A coil spring of 0.4 mm square wire, free bore 7.3 mm, must grip a fixed surface and slip on it freely the other way. Design that surface. It goes over an aluminium neck 5.9 mm across and 3.7 mm high, which has a flat 1.75 mm from its axis and stands on a 6.8 mm step. Heights are from the step. A rotating hub, 7.6 mm across, starts at 3.75, and the coil runs on from this part to the hub. A wheel with an 8.8 mm bore turns round the coil. A motor pinion 3.5 mm across ends at -0.1; its axis is 0.75 mm from the neck's, toward the flat, and it projects past the flat. Holding torque reaches 149 N mm, and one lowering can put 200 J of heat through the part. It is greased. 1,500 a year are needed.

Wear decides the material: the spring rubs here each time the winch winds in or lowers. The drum is 42CrMo4, turned, hardened to 50 HRC, wire-cut in the bore for its flat, and ground on the spring's track.

Its 7.6 mm diameter matches the hub and stretches the spring by 0.3 mm, which gives the first grip. It is 3.7 mm high, level with the top of the neck. A flange at the foot, 8.4 mm across and 0.3 thick, keeps the coil from dropping, and clears the wheel's bore by 0.2 mm.

The 6.0 mm bore slips over the neck, and its flat at 1.8 mm stops it turning. At 149 N mm the flat's edge, 2.4 mm out, carries about 63 N.

The solid part behind the flat overhangs the motor pinion. It is cut back 0.2 mm from below, which leaves 0.3 mm between them.

The model, in FreeCAD:

```python
"""Brake drum, standing on z = 0, the top of the step. The constants' heights are the whole winch's, in which the step is at 27.7."""

import FreeCAD as App
import Part
from FreeCAD import Vector

BRIDGE_FLAT = 1.75
BRIDGE_TOP = 31.4
DRUM_D, DRUM_Z, DRUM_FLANGE_D, DRUM_FLANGE_T = 7.6, 27.7, 8.4, 0.3
DRUM_BORE, DRUM_PLAY = 6.0, 0.1  # the drum slips onto the aluminium neck, whose flat keys it
DRUM_H, DRUM_FLAT = BRIDGE_TOP - DRUM_Z, BRIDGE_FLAT + DRUM_PLAY / 2
PINION_POCKET_TOP = 27.9
DRUM_RECESS = PINION_POCKET_TOP - DRUM_Z  # the solid part behind the flat overhangs the motor pinion, and is cut back to 0.3 above it

drum = Part.makeCylinder(DRUM_D / 2, DRUM_H)
flange = Part.makeCylinder(DRUM_FLANGE_D / 2, DRUM_FLANGE_T)
drum = drum.fuse(flange).removeSplitter()

behind_flat = Part.makeBox(
    DRUM_BORE - DRUM_FLAT, 2 * DRUM_BORE, DRUM_H,
    Vector(-DRUM_BORE, -DRUM_BORE, DRUM_RECESS),
)
bore = Part.makeCylinder(DRUM_BORE / 2, DRUM_H).cut(behind_flat)

result = drum.cut(bore)
Part.show(result)
```
